Fitters walk on the deck of an assembly vehicle. One section of deck covers the main fuses and contactors, and has to come out whenever they need attention.

Datum: the vehicle's centre, x lengthwise, on the beams' top faces.
- Adjoining deck plates end at x = −1002 and x = 507 mm.
- Trolley tracks run along both sides, with their inner faces at y = ±349.4 mm.
- Support: beams from y = ±294 mm outwards, and a joist 50.8 mm wide along y = 0.
- M5 threads at (0, 0), (−877, 0), (±250, ±325) and (−627, ±325) mm.
- The walking surface lies about 5 mm above the beams. Nothing may stand up that catches a foot.
- Load: 1.5 kN from one fitter, anywhere.
- Oily shoes; one person lifts it out.
- Ten a year.

Weight decides the material. At 1505 × 694 × 4.76 mm, aluminium weighs 13 kg and one fitter can lift it; steel would weigh about 39 kg.

The joist halves the width, so the longest clear span is 268 mm. With 1.5 kN at its middle, spread over a strip as wide as the span, bending is 1500 × 268 / 4 / 1012 = 99 MPa. 5052-H32 yields at roughly 190 MPa, but a free end edge could see double the stress and needs a load test.

The outline leaves 2 mm to the adjoining plates and 2.4 mm to each track, so the panel lifts without jamming. Eight countersunk M5 screws hold it with their heads flush.

The gaps are too narrow for fingers, and every screw hole lies over a beam or the joist. So two M8 threads go right through, at x = −247.5 and y = ±93 mm, for screw-in handles on either side of the panel's centre of mass. They stay away from mid-span, where a hole could double the 99 MPa to beyond yield. With 1.5 kN right over one, bending is 1500 × 68 × 201 / 268 / 1012 = 76 MPa, or roughly 150 MPa at the hole's edge. Flush nylon plugs close the threads in use; a metal one, wound through by mistake, could short the contactors below.

For grip, the turret press embosses bars 42 × 8 mm and 1.5 mm high, turned alternately on a 62 mm grid. The same press parts the outline. Bars are left out near edges and screws, so that the screw heads seat on flat metal.

The model, in CadQuery:

```python
"""Power panel. The origin is the middle of its underside, at x = -247.5 from the vehicle's centre."""

import math

import cadquery as cq

T5 = 4.76
BEAM = (101.6, 355.6, 9.525, 15)
CLEAR = {3: 3.4, 4: 4.5, 5: 5.5, 6: 6.6, 8: 9, 10: 11, 12: 13.5, 16: 17.5, 20: 22}
HALF_L = 2450
HALF_W = 1850
STEP_DEPTH = 250
DECK_X, DECK_Y = HALF_L - STEP_DEPTH, HALF_W - STEP_DEPTH
FRAME_X = DECK_X - T5
FRAME_Y = DECK_Y - T5
PLINTH_X = 505
SIDE_LENGTH = FRAME_X - BEAM[0] - PLINTH_X
CROSS_X = PLINTH_X + SIDE_LENGTH / 2
BAY = (SIDE_LENGTH - BEAM[0]) / 2
BAYS = [side * CROSS_X + way * (BAY + BEAM[0]) / 2 for side in (-1, 1) for way in (-1, 1)]
TREAD_BAR, TREAD_PITCH = (42, 8, 1.5), 62
END_SCREWS = (-1240, -420, 420, 1240)
TRACK_Y = 370
TRACK_FROM = -1000
WHEEL_Y = 1300
ARM_MIDDLE = -140
STRUT_Y = WHEEL_Y + ARM_MIDDLE
JOISTS = (-STRUT_Y, -790, 0, 790, STRUT_Y)
DECK_PITCH, TRACK_SCREW, SIDE_SCREWS = 250, 45, (-770, 0, 770)
DECK_SCREWS = ([(x, y) for x in (0, *BAYS) for y in JOISTS]
               + [(x + a * DECK_PITCH, b * TRACK_Y + c * TRACK_SCREW) for x in (0, *BAYS) for a in (-1, 1) for b in (-1, 1) for c in (-1, 1)]
               + [(a * CROSS_X + x, b * (FRAME_Y - BEAM[0] / 2)) for x in SIDE_SCREWS for a in (-1, 1) for b in (-1, 1)]
               + [(a * (FRAME_X - BEAM[0] / 2), y) for a in (-1, 1) for y in END_SCREWS])


def make_tread_plate(size_x, size_y, screws, handles):
    """Bars rise on a chequered grid wherever they clear the edges, screws and handle threads."""
    length, width, height = TREAD_BAR
    screw, head = CLEAR[5], 2 * 1.12 * 5  # for ISO 10642 heads
    thread = 8  # M8, right through

    plate = (
        cq.Workplane("XY")
        .rect(size_x, size_y)
        .extrude(T5)
        .faces(">Z")
        .workplane(origin=(0, 0, 0))
        .pushPoints(screws)
        .cskHole(screw, head, 90)
        .faces(">Z")
        .workplane(origin=(0, 0, 0))
        .pushPoints(handles)
        .hole(thread)
    )

    bar = cq.Workplane("XY").rect(length + 2 * height, width + 2 * height).extrude(height, taper=45).val()
    margin = length / 2 + 7
    columns, rows = (int((size - 2 * margin) / TREAD_PITCH) + 1 for size in (size_x, size_y))
    holes = [(p, head / 2) for p in screws] + [(p, thread / 2) for p in handles]
    bars = []
    for i in range(columns):
        for j in range(rows):
            spot = ((i - (columns - 1) / 2) * TREAD_PITCH, (j - (rows - 1) / 2) * TREAD_PITCH)
            if all(math.dist(spot, p) - radius >= margin for p, radius in holes):
                at = cq.Location(cq.Vector(*spot, 0), cq.Vector(0, 0, 1), 45 if (i + j) % 2 else -45)
                bars.append(bar.moved(at))
    tread = cq.Workplane(obj=cq.Compound.makeCompound(bars))

    # pressed up from below: each bar leaves its hollow in the underside
    return plate.cut(tread).union(tread.translate((0, 0, T5)))


def make_deck_panel(x0, x1, y0, y1, handles=()):
    x, y = (x0 + x1) / 2, (y0 + y1) / 2
    screws = [(a - x, b - y) for a, b in DECK_SCREWS if x0 < a < x1 and y0 < b < y1]
    return make_tread_plate(x1 - x0, y1 - y0, screws, handles)


PANEL_IN = TRACK_Y - 23
POWER_PANEL = (TRACK_FROM, PLINTH_X, -PANEL_IN, PANEL_IN)  # over the fuses; it lifts out with the trolley at the far end

HANDLES = [(0, -93), (0, 93)]  # from the panel's middle: clear of the joist, of mid-span and of the bars

result = make_deck_panel(*POWER_PANEL, HANDLES)
```
